On the end of a tracked robot's rear axle something must keep the wheel's outer ball bearing from walking off when the track is pushed sideways, with up to 530 N. The axle is a fixed 15 mm pin with an M6 thread 12 mm deep in its end, and the 15 × 28 × 7 bearing lies flush with that end; its inner ring is 19.2 mm across, and everything outside that turns. The wheel's recess is 62 mm wide and ends 23 mm beyond the pin, and nothing may stick out of it into stones and kerbs. Two per robot make 120 a year.

Only the inner ring may be touched, so the piece starts with a stem 19 mm across, just inside the ring's 19.2 mm. It bears on pin and ring together. The ring's share is about 107 mm², and 530 N on it is 5 MPa, so plain 6061 is ample.

The stem is 12 mm long, which keeps the wider head well clear of the turning bearing and hub. The head is 27 mm across and 10 mm long, with a 2 mm chamfer. Its face ends 22 mm from the pin, 1 mm inside the wheel's edge.

The screw's head is sunk in a 12 mm counterbore, 6 mm deep, where gravel does not strike it. Under it 16 mm of metal remain, so an M6 × 25 screw takes 9 mm of the pin's thread. Everything is round and is turned from bar.

CAD program (CadQuery, mm):

```python
"""Hub washer."""

import cadquery as cq

result = (
    cq.Workplane("XY")
    .circle(19 / 2)
    .extrude(12)
    .faces(">Z")
    .workplane()
    .circle(27 / 2)
    .extrude(10)
    .faces(">Z")
    .edges()
    .chamfer(2)
    .faces(">Z")
    .workplane()
    .cboreHole(6.6, 12, 6)
)
```
